A carriage slides along two round rods, and this stop decides where its forward stroke ends. It sits on one hardened 20 mm rod and is reset by hand, without tools and from above, whenever the mould is changed. With the rod's axis as datum, the carriage's shock absorber arrives parallel to the rod, 37 mm towards the middle of the frame and 21 mm below; its cap is 11.5 mm across and pushes with up to 300 N at every shot, once in 15 s. A cover runs along the outside, 35 mm from the rod's axis. The stop must neither creep nor mark the rod. We build 400 a year.

Setting by hand calls for a clamp that a lever can close. A bored ring with a slit does this without a screw point digging into the rod. The bore is 20.06 mm, so the stop slides freely when loose, and the ring round it is 7 mm thick.

The slit, 3.4 mm wide, runs from the bore towards the frame's middle. A bought M6 clamp lever stands on top, 18 mm from the rod's axis, goes through the upper jaw and threads into the lower one.

The lower jaw carries on down and inwards to become the landing pad, which extends 10 mm beyond the absorber's axis and 11 mm below it, so the whole cap lands on metal. A round rod lets the loose stop turn, so whoever sets it must hold it with the lever's stud upright while closing the clamp; up to 8° of lean either way still keeps the whole cap on the pad.

The stop is 12 mm thick 6061. At the lever's thread the 300 N bends it by 300 × 19 mm, about 11 MPa. Outline, bore and slit are milled from one face, and the lever's hole is drilled in a jig. Anodising finishes it.

The model, in CadQuery:

```python
"""Kick stop. x runs along the rod, whose axis lies at y = -75, z = 0; z is up, and y = 0 is the frame's middle."""

import cadquery as cq

COARSE = {3: 0.5, 4: 0.7, 5: 0.8, 6: 1, 8: 1.25, 10: 1.5, 12: 1.75, 16: 2}
CLEARANCE = {3: 3.4, 4: 4.5, 5: 5.5, 6: 6.6, 8: 9, 10: 11}
LEAD_IN = 0.5


def span(ends):
    return ends[1] - ends[0]


def mid(ends):
    return (ends[0] + ends[1]) / 2


MILLED_SLIT = 3.4
ROD_D = 20
ROD_Y = 75
CLAMP_BORE = ROD_D + 0.06
KICK_STOP_X = (-314, -302)
CLAMP_R = 17
CLAMP_Y = -57
BUFFER_Y = (-50, -26)
KICK_ABSORBER_Z = -21


def outline(corners):
    """A plate with a polygon for its outline; a third number rounds that corner."""
    plate = (
        cq.Workplane("YZ", origin=(KICK_STOP_X[0], 0, 0))
        .polyline([c[:2] for c in corners])
        .close()
        .extrude(span(KICK_STOP_X))
    )
    for c in corners:
        if len(c) == 3:
            corner = cq.selectors.NearestToPointSelector((mid(KICK_STOP_X), c[0], c[1]))
            plate = plate.edges(corner).fillet(c[2])
    return plate


def lever_holes(x, m=6):
    """A clearance hole down to the slit, and a blind thread with its tap-drill depth below."""
    pitch = COARSE[m]
    middle = cq.Workplane("XY", origin=(x, CLAMP_Y, 0))
    clearance = middle.circle(CLEARANCE[m] / 2).extrude(CLAMP_R)
    thread = middle.circle(m / 2).extrude(-CLAMP_R)
    tap_drill = middle.circle((m - pitch) / 2).extrude(-(CLAMP_R + 2 * pitch))
    return clearance, thread, tap_drill


y, z, jaw = mid(BUFFER_Y), KICK_ABSORBER_Z, CLAMP_Y + 9
width = span(KICK_STOP_X)
rod_end = (KICK_STOP_X[0], -ROD_Y, 0)

part = outline([(-ROD_Y, CLAMP_R), (-ROD_Y, -CLAMP_R), (-ROD_Y + 8, -CLAMP_R, 8), (y - 12, z - 11, 8), (y + 10, z - 11, 8),
                (y + 10, -MILLED_SLIT / 2, 8), (jaw, -MILLED_SLIT / 2), (jaw, CLAMP_R, 2)])
part = part.union(cq.Workplane("YZ", origin=rod_end).circle(CLAMP_R).extrude(width))
part = part.cut(
    cq.Workplane("XY", origin=rod_end).box(width, ROD_Y, MILLED_SLIT, centered=(False, False, True))
)

# the rod's bore, with the lead-in of its fit
r = CLAMP_BORE / 2
part = part.cut(
    cq.Workplane("XY", origin=rod_end)
    .polyline([(0, 0), (0, r + LEAD_IN), (LEAD_IN, r), (width, r), (width, 0)])
    .close()
    .revolve(360, (0, 0, 0), (1, 0, 0))
)

for hole in lever_holes(mid(KICK_STOP_X)):
    part = part.cut(hole)

result = part
```
